In a power transformer the battery winding lies over the high-voltage winding, with a film barrier 0.5 thick between them. This part fills the space between the battery winding's end and the bobbin's flange.

- It sits on the barrier, which measures 38.7 × 49.1 outside with corners of R8.6.
- The flanges stand 41.7 apart and measure 47.4 × 57.8; nothing may stand out beyond them.
- The battery winding is 4.3 high and needs at least 28 of the length.
- Under the barrier, the high-voltage winding ends 7 from each flange.
- Surface path between the two windings, round the barrier's end: at least 12.
- One at each end of two transformers, so 240,000 a year.
- It gets warm in service.

The surface path runs 7 mm out to the flange under the barrier, 0.5 over its edge, and back along this part. To reach 12 it must be at least 4.5 long. I make it 5.5, for a path of 13, because a winding laid by hand wanders a little. Two of them leave the winding 41.7 − 11 = 30.7, still 2.7 more than it needs.

It is aramid tape wound straight onto the barrier against the flange. Tape closes on the barrier without a gap. A moulded ring that fits the barrier, 38.7 × 49.1, can't pass over the flange, 47.4 × 57.8; it would have to be split, and would leave a gap at each split. The build is 4.3, level with the winding, so the turns have a full-height wall to lie against. That makes it 47.3 × 57.7 outside, just within the flange.

CAD program (OpenSCAD, mm):

```openscad
// Primary margin.

$fn = 96;

// E70 core
leg = 21.6;
deep = 32;
wall = 1.2;   // of the bobbin
play = 0.25;  // round the leg, which strays 1 % in firing

BOBBIN_R = 1.5;
SECONDARY_WIRE_D = 3.3;
BARRIER_T = 0.5;
PRIMARY_BUILD = 4.3;
SECONDARY_BUILD = 2 * SECONDARY_WIRE_D;  // two layers of triple-insulated litz
PRIMARY_MARGIN = 5.5;

function plus(size, more) = [for (side = size) side + more];

module rectangle_rounded(size, r) {
    offset(r = r)
        square(plus(size, -2 * r), center = true);
}

// A rectangular tube along z, about the origin: a winding or a layer of insulation.
module wrap(size, r, build, length) {
    linear_extrude(height = length, center = true)
        difference() {
            rectangle_rounded(plus(size, 2 * build), r + build);
            rectangle_rounded(size, r);
        }
}

under = SECONDARY_BUILD + BARRIER_T;
bore = plus([leg, deep], 2 * play);  // at its waist
tube = plus(bore, 2 * wall);         // the tube's outside

wrap(plus(tube, 2 * under), BOBBIN_R + under, PRIMARY_BUILD, PRIMARY_MARGIN);
```
